The last gear before the output of a toy car's drive turns free on a fixed 2 mm steel pin, at about 400 rpm. At stall its output teeth carry 10.6 N, in either direction.

Count heights from the top of the gear below it on the same pin; the housing's thrust pad is at 6.1. Both mates share an axis 11 mm away. One is a 15-tooth pinion, module 0.5, 20°, shifted +0.25, ending at 3.15, which drives this gear at 1.93:1. The other is a 24-tooth wheel, module 0.6, unshifted, 15.6 mm over its tips, from 3.45 to 6.05; it is driven at 2:1. The motor's pinion passes underneath, up to height 0.95, from 5.6 mm outside the pin's axis. The gears are lightly greased, and 2,000,000 are needed each year.

Tooth strength decides this gear. It takes 29 teeth on the wheel and 12 on the pinion. The pinion's module 0.6 would mesh at 10.8 mm, so an outward shift of 0.5 fills the 11 mm centres and thickens the roots. Over 2.55 mm of shared face, 10.6 / (2.55 × 0.6 × 0.25) gives 28 MPa, which acetal bears.

The load sits near one end and tips the gear on its pin. A 3.8 mm hub, 1.25 mm long under the wheel, stretches the bore to 5.9 mm, and 0.1 mm of play then allows about one degree. Tilted so, the root stress at one end may near 50 MPa, which is to be tested.

The wheel lies from 1.35 to 3.15, between the motor's pinion and the output wheel. Injection moulding forms it all in one piece. The gate is on the wheel's underside, which touches nothing.

The part in build123d (millimetres):

```python
"""Second gear: z along the pin from the wheel's underside, which lies at height 1.35.
PIN_PAD_LEVEL and SECOND_LEVEL count from the case's seam, 1.9 below the top of the gear beneath."""

from functools import cache
from math import acos, cos, pi, radians, sin, tan
from build123d import *

DRAFT = 1
LEAD_IN = 0.3
PIN_PAD_LEVEL = 8
JOURNAL_ROOT_R = 0.2
AXLE_D = 2
RUN_PLAY, END_FLOAT = 0.1, 0.1  # of the bore on the pin, across the diameter; at each end of the gear
MODULE, LAST_MODULE, PRESSURE_ANGLE, THINNING, ROOT_R = 0.5, 0.6, 20, 0.06, 0.15
SECOND_WHEEL = (29, -0.05, 15.4, 13.1, MODULE)
SECOND_PINION = (12, 0.5, 8.8, 6.2, LAST_MODULE)
SECOND_LEVEL = 3.25
WHEEL_W = 1.8
SECOND_HUB_D, SECOND_HUB_L = 3.8, 1.25  # under the wheel: lengthens the bore to 5.9, against cocking
WEB_T, RIM_T, WEB_R = 1.3, 1.35, 0.35
DOWN = (Align.CENTER, Align.CENTER, Align.MAX)


def slope(angle):
    return tan(radians(angle))


def polar(radius, angle):
    return radius * cos(angle), radius * sin(angle)


def rims(part, radius, level=None):
    """The full circles of that radius on a part, at one level if it is given."""
    circles = [e for e in part.edges().filter_by(GeomType.CIRCLE) if e.is_closed and abs(e.radius - radius) < 0.001]
    return [e for e in circles if level is None or abs(e.arc_center.Z - level) < 0.001]


def root_radius(gear):
    return gear[3] / 2


def tip_radius(gear):
    return gear[2] / 2


@cache
def spur(gear):
    """The outline of an involute gear, with thinned teeth and rounded roots."""
    teeth, shift, _, _, module = gear
    pressure = radians(PRESSURE_ANGLE)
    base, root, tip = module * teeth / 2 * cos(pressure), root_radius(gear), tip_radius(gear)

    def half_angle(radius):
        roll = acos(min(1, base / radius))
        on_pitch = (pi / 2 + 2 * shift * tan(pressure) - THINNING / module) / teeth
        return on_pitch + (tan(pressure) - pressure) - (tan(roll) - roll)

    start = max(base, root + ROOT_R * 1.2)
    radii = [start + (tip - start) * (k / 5) ** 1.5 for k in range(6)]
    with BuildSketch() as tooth:
        with BuildLine():
            flank = Spline([polar(r, half_angle(r)) for r in radii])
            Line((0, 0), flank @ 0)
            mirror(about=Plane.XZ)
            ThreePointArc(flank @ 1, (tip, 0), polar(tip, -half_angle(tip)))
        make_face()
    with BuildSketch() as outline:
        Circle(root)
        with PolarLocations(0, teeth):
            add(tooth.sketch)
        fillet([v for v in outline.vertices() if abs(Vector(v).length - root) < 0.001], ROOT_R)
    return outline.sketch


def pinion_on(gear, height):
    """A pinion standing on z = 0; the upper ends of its teeth are chamfered to slide into mesh."""
    with BuildPart() as pinion:
        extrude(spur(gear), height)
        with BuildSketch(Plane.XZ):
            with Locations((tip_radius(gear), height)):
                RegularPolygon(LEAD_IN, 4)
        revolve(axis=Axis.Z, mode=Mode.SUBTRACT)
    return pinion.part


def hub_under(d, length):
    """A drafted hub that hangs from z = 0."""
    with BuildPart() as hub:
        Cone(d / 2 - length * slope(DRAFT), d / 2, length, align=DOWN)
    return hub.part


def compound_gear(wheel, pinion, height, hub_d, hub_l):
    """A wheel with its pinion on top and a hub below, not yet bored."""
    with BuildPart() as gear:
        extrude(spur(wheel), WHEEL_W)
        with BuildSketch(Plane.XY.offset(WEB_T)):  # the web is cored between pinion and rim
            Circle(root_radius(wheel) - RIM_T)
            Circle(root_radius(pinion), mode=Mode.SUBTRACT)
        extrude(amount=WHEEL_W, mode=Mode.SUBTRACT)
        fillet(rims(gear, root_radius(wheel) - RIM_T, WEB_T), WEB_R)
        add(pinion_on(pinion, height))
        add(hub_under(hub_d, hub_l))
        fillet(rims(gear, hub_d / 2, 0), JOURNAL_ROOT_R)
    return gear.part


@cache
def make_second_gear():
    height, bore_r = PIN_PAD_LEVEL - END_FLOAT - SECOND_LEVEL, (AXLE_D + RUN_PLAY) / 2
    with BuildPart() as gear:
        add(compound_gear(SECOND_WHEEL, SECOND_PINION, height, SECOND_HUB_D, SECOND_HUB_L))
        Hole(bore_r)
        chamfer(rims(gear, bore_r, -SECOND_HUB_L), LEAD_IN)
    return gear.part


result = make_second_gear()
```
